- Swinging beam that joins a robot's drive wheel to a castor. 600 a year, left and right alike.
- Datum: pivot axis and the beam's inner face. The pivot runs in a welded-in boss of 50 mm diameter.
- Wheel axle: 250 mm behind, level. Hub housing: 80 mm pilot, four M8 screws on a 100 mm circle. Mudguard: M5 at ±78 mm, level.
- Castor axis: 235 mm ahead, 50 mm inboard. Welded seat plate: 30 to 45 mm above the axis. Guard below, at +8 mm: M5 at ±14 and ±36 mm.
- Swing: 2.3° each way, ended by rubber stops, 20 mm across, with tops at −50 mm, 98 mm ahead and 335 mm behind.
- Clear the pivot block at −38 mm, the floor at −70 mm, and a web 136 mm ahead, slotted 32 mm wide from −12 mm up.
- Loads: wheel 4 kN, castor 5 kN, acting up to 35 mm off its axis.

The beam is a flat 20 mm S355 plate, laser-cut: all its interfaces lie along one plane, and the web's slot leaves 6 mm at each side.

At the pivot it is 87 mm deep. When the castor trails forward, its 5 kN × 270 mm gives about 105 MPa there, with the boss not counted. From the web forward it narrows to 44 mm, because the guard hangs below. That neck is the weakest place: about 80 MPa of bending, and 110 MPa of twist from a castor that trails inward. Together they make some 200 MPa, against a yield of 345 MPa for plate this thick.

The lower edge is shaped to meet each rubber stop at 2.3°. Between them it passes 3 mm above the pivot block. A 100 × 40 mm slot between pivot and wheel saves weight where stress is lower.

Welding pulls the plate, so the 80 mm hub seat is bored afterwards.

CAD program (build123d, mm):

```python
"""Rocker beam. The origin is the wheel's axle, on the inner face of the beam that is on the right as seen from the front; x runs to the rear and y up. The pivot's axis is at x = -250."""

import math
from functools import cache
from build123d import *

PITCH = {3: 0.5, 4: 0.7, 5: 0.8, 6: 1, 8: 1.25, 16: 2}
CORE = {3: 2.5, 4: 3.3, 5: 4.2, 6: 5, 8: 6.8, 16: 14}
CLEAR = {3: 3.4, 4: 4.5, 5: 5.5, 6: 6.6, 8: 9}
SIDES = (-1, 1)


def pair(x, y):
    return [(-x, y), (x, y)]


def ring(radius, count, start=0.0, centre=(0, 0)):
    turns = [math.radians(start + 360 * k / count) for k in range(count)]
    return [(centre[0] + radius * math.cos(a), centre[1] + radius * math.sin(a)) for a in turns]


RIM_Z = 260
FLOOR_Z = 22
FLOOR_T = 8
BED = FLOOR_Z + FLOOR_T
CASTOR_X = 255
CASTOR_Y = 485
WELL_TOP = 108
AXLE_Z = 100
BEAM_X, BEAM_T, PIVOT_Y, ROCK = 305, 20, -250, 2.3
BOSS_D = 50
SADDLE_Z = 62
BUFFER_Y = (-348, 85)
BUFFER_D = 20
BUFFER_H = 20
GUARD_SCREWS = pair(78, 0)
HUB_PILOT = 80
HUB_SCREWS = ring(50, 4, 45)
UP = (0, 0, 1)
HIGH = (Align.CENTER, Align.CENTER, Align.MAX)


def facing(origin, way, across=None):
    """A place whose z points along way."""
    way = Vector(way).normalized()
    level = Vector(UP).cross(way)
    return Plane(origin, x_dir=across or (level if level.length > 0.01 else (1, 0, 0)), z_dir=way).location


def upright(sketch):
    return Sketch([f if f.normal_at().Z > 0 else -f for f in sketch.faces()])


def rounded(points, radius):
    """A polygon with round corners; a third number on a point is its own radius."""
    with BuildSketch() as outline:
        Polygon(*[p[:2] for p in points], align=None)
        for p in points:
            if r := p[2] if len(p) > 2 else radius:
                fillet(outline.vertices().sort_by_distance((*p[:2], 0))[0], r)
    return upright(outline.sketch)


def drilled(places, d, depth=None):
    """So deep, or right through."""
    with Locations(*places):
        Cylinder(d / 2, depth or 2 * RIM_Z, align=HIGH if depth else Align.CENTER, mode=Mode.SUBTRACT)


def tapped(places, m, depth):
    """Blind thread; the tap drill goes three pitches further."""
    drilled(places, m, depth)
    drilled(places, CORE[m], depth + 3 * PITCH[m])


def stop_face(y):
    """Height, from the axle, of the beam's edge that meets the rubber stop at y."""
    return (abs(y - PIVOT_Y) + BUFFER_D / 2) * math.sin(math.radians(ROCK)) - (AXLE_Z - BED - BUFFER_H) * math.cos(math.radians(ROCK))


SEAT_L = 100
WELL_SCREWS = [(BEAM_X + BEAM_T / 2 - CASTOR_X, s * y) for s in SIDES for y in (14, 36)]  # from the castor's axis
WELL_THREADS = [facing((y - CASTOR_Y, WELL_TOP - AXLE_Z, BEAM_T / 2), (0, -1, 0)) for _, y in WELL_SCREWS]


@cache
def rocker_beam_blank():
    nose, toe, belly, front, rear = -CASTOR_Y - SEAT_L / 2, BUFFER_Y[0], SADDLE_Z + 3 - AXLE_Z, *[stop_face(y) for y in BUFFER_Y]
    with BuildPart() as beam:
        with BuildSketch():
            add(rounded([(108, rear, 6), (108, 0), (40, 60), (-50, 60), (-110, 52), (nose, 52, 8), (nose, WELL_TOP - AXLE_Z, 8), (toe - 32, WELL_TOP - AXLE_Z, 16), (toe - 16, front, 6), (toe + 16, front, 10), (toe + 44, belly),
                         (-100, belly), (-50, -57), (36, -57), (62, rear, 10)], 25))
            with Locations((-150, 8)):
                SlotOverall(100, 40, mode=Mode.SUBTRACT)
        extrude(amount=BEAM_T)
        drilled([(0, 0)], HUB_PILOT)
        drilled([(PIVOT_Y, 0)], BOSS_D + 0.4)
        drilled(HUB_SCREWS, CLEAR[8])
        drilled(GUARD_SCREWS, 5)
    return beam.part


@cache
def make_rocker_beam():
    with BuildPart() as beam:
        add(rocker_beam_blank())
        tapped(WELL_THREADS, 5, 10)
    return beam.part


result = make_rocker_beam()
```
